A survey antenna has to sit on top of a tubular mast, and its lead must run down inside. Design the piece between them, 60 a year.

The mast is an aluminium tube, 25 outside and 21 inside, cut square. In its side is an opening for the lead, which begins 29 below the top; keep that free. The antenna has a 5/8-11 thread, 18 deep, in a flat base about 48 across, and weighs 0.37 kg. Its lead ends in an SMA plug, which has to pass through the piece ready fitted.

A branch may push the antenna's rim with 50 N, 48 above its base. It stands in rain and sun, and the antenna is taken off now and then while the piece stays on the mast.

A hollow stud with a collar does it: plug below, thread above, lead through the middle. It is turned from 6061-T6 bar and anodised, so that it suits the mast and doesn't corrode against it.

The bore is 10 mm, which lets the SMA plug through. The lower plug is 20.8 mm thick and 22 long. That leaves 0.1 mm all round for adhesive, and ends 7 mm above the mast's opening. Bonding keeps the stud in place when the antenna is unscrewed.

The collar is 25 mm across, like the mast, and 3 thick. It rests on the tube's end and gives the antenna's base a flat seat. Above it come a 4 mm relief and 12 mm of thread, within the 18 mm that the antenna offers.

The relief, 12.8 mm over the 10 mm bore, is the weakest place. The branch bends it with 50 × 48 = 2.4 N m, and on 129 mm³ that is 19 MPa, far below the alloy's yield.

The part in build123d (millimetres):

```python
"""Antenna stud."""

from build123d import *

MAST_D = 25
MAST_WALL = 2
STUD_D = 15.875
STUD_L = 16
STUD_COLLAR = 3
STUD_PLUG = 22
STUD_BORE = 10


def polygon(corners, plane=Plane.XY):
    """A sketch through corners (u, v); a third number rounds that corner."""
    with BuildSketch(plane) as shape:
        with BuildLine():
            Polyline(*[c[:2] for c in corners], close=True)
        make_face()
        for u, v, r in (c for c in corners if len(c) > 2):
            fillet(shape.vertices().sort_by_distance((u, v, 0))[0], r)
    return shape.sketch


STUD_PROFILE = [(MAST_D / 2 - MAST_WALL - 0.6, -STUD_PLUG), (MAST_D / 2 - MAST_WALL - 0.1, -STUD_PLUG + 0.5), (MAST_D / 2 - MAST_WALL - 0.1, 0), (MAST_D / 2, 0), (MAST_D / 2, STUD_COLLAR),
                (6.4, STUD_COLLAR), (6.4, STUD_COLLAR + 4), (STUD_D / 2, STUD_COLLAR + 4), (STUD_D / 2, STUD_COLLAR + STUD_L - 1.5), (STUD_D / 2 - 1.5, STUD_COLLAR + STUD_L)]
corners = [(STUD_BORE / 2, -STUD_PLUG), *STUD_PROFILE, (STUD_BORE / 2, STUD_COLLAR + STUD_L)]

with BuildPart() as part:
    revolve(polygon(corners, Plane.XZ), Axis.Z)

result = part.part
```
